- Protects a glass calibration flat. One person pulls it off forward by hand and sets it down on its own legs.
- It closes against a flat lid, 335 × 302 mm, whose M4 screws come through at (±148, ±132) from the centre.
- The flat stands within 11 mm of the lid and, with its holders, reaches 89 mm from the centre. Keep 50 mm free in front of it, so that a case pulled off askew cannot strike the glass.
- On the front: two bow handles at x ±148, with M4 screws at z ±58; and three legs, 31.75 mm thick, with M8 threads, at (−50, 113), (−88, −116) and (98, −116).
- It also takes three M3 × 8 button screws, two in the front's top edge at x ±77 and one in its +x edge at z 14, and a low-headed M10 × 6 blanking screw in the +x wall, at z 103 and 25 mm from the lid.
- Not over 8 kg with legs and handles, which weigh 0.8 kg.
- Clean room: no seams that trap dirt.
- 12 a year.

A case without seams, with threads in its rim and a stiff front, is simplest milled from one block. At twelve a year no tooling would pay. I use 6061-T6, 335 × 302 × 85 mm.

The pocket is 72 mm deep, which leaves about 60 mm in front of the glass. The walls are 6 mm thick. That is too thin for M4 threads, so the pocket leaves a 26 mm square ear in each corner for the lid's screws.

The front is 13 mm thick: the handles' screws thread into it, and the legs' M8 screws pass through it from inside. Its volume of about 2.0 million mm³ gives 5.4 kg, or 6.2 kg with legs and handles.

Three M3 threads in the front's edges and an M10 hole in one wall complete it. The M10 hole is threaded and opens into the pocket, so its blanking screw must be in to keep dirt off the glass.

The model, in CadQuery:

```python
"""Calibration case."""

import math
import cadquery as cq

PITCH = {3: 0.5, 4: 0.7}
M8_CLEAR = 9
DRILL_POINT = 0.3  # height of a 118 degree point, in diameters


def tap_drill(size):
    return math.floor((size - PITCH[size]) * 10 + 0.51) / 10


def tapped(places, size, depth):
    """Blind threads, drilled three pitches deeper."""
    core = tap_drill(size)
    floor = depth + 3 * PITCH[size]
    drill = (
        cq.Workplane("XZ")
        .polyline([
            (0, 0), (0, -floor - DRILL_POINT * core), (core / 2, -floor),
            (core / 2, -depth), (size / 2, -depth), (size / 2, 0),
        ])
        .close()
        .revolve(360, (0, 0), (0, 1))
        .val()
    )
    return places.eachpoint(lambda loc: drill.moved(loc), True)


BLANKING = 10
BLANKING_LENGTH = 6
CASE = (335, 302)
CASE_DEEP = 85
CASE_WALL = 13
CASE_LEGS = [(-50, 113), (-88, -116), (98, -116)]
HANDLE_X, HANDLE_HALF = (-148, 148), 58


def handle_screws():
    return [(x, s * HANDLE_HALF) for x in HANDLE_X for s in (-1, 1)]


def make_calibration_case():
    wide, high = CASE
    a, b = wide / 2 - 6, high / 2 - 6
    inside = cq.Workplane("XZ", origin=(0, CASE_WALL, 0))
    deep = CASE_DEEP - CASE_WALL

    # The pocket leaves an ear in each corner for the lid screws
    pocket = (
        inside.rect(2 * a, 2 * (b - 26)).extrude(-deep).edges("|Y").fillet(10)
        .union(inside.rect(2 * (a - 26), 2 * b).extrude(-deep).edges("|Y").fillet(10))
        .edges("|Y")
        .edges(cq.selectors.BoxSelector((-a + 20, 0, -b + 20), (a - 20, CASE_DEEP, b - 20)))
        .fillet(5)
    )

    bottom = cq.Workplane("XZ")
    top = cq.Workplane("XY", origin=(0, 0, high / 2))
    side = cq.Workplane("YZ", origin=(wide / 2, 0, 0))
    rim = cq.Workplane("ZX", origin=(0, CASE_DEEP, 0))

    return (
        bottom.rect(wide, high).extrude(-CASE_DEEP)
        .edges("|Y").fillet(25)
        .cut(pocket)
        .cut(tapped(rim.rarray(2 * 132, 2 * 148, 2, 2), 4, 10))
        .copyWorkplane(bottom).pushPoints(CASE_LEGS).hole(M8_CLEAR, CASE_WALL)
        .copyWorkplane(bottom).pushPoints(handle_screws()).hole(4, CASE_WALL)
        .cut(tapped(top.pushPoints([(x, CASE_WALL / 2) for x in (-77, 77)]), 3, 9))
        .cut(tapped(side.pushPoints([(CASE_WALL / 2, 14)]), 3, 9))
        .copyWorkplane(side).pushPoints([(60, 103)]).hole(BLANKING, BLANKING_LENGTH)
    )


result = make_calibration_case()
```
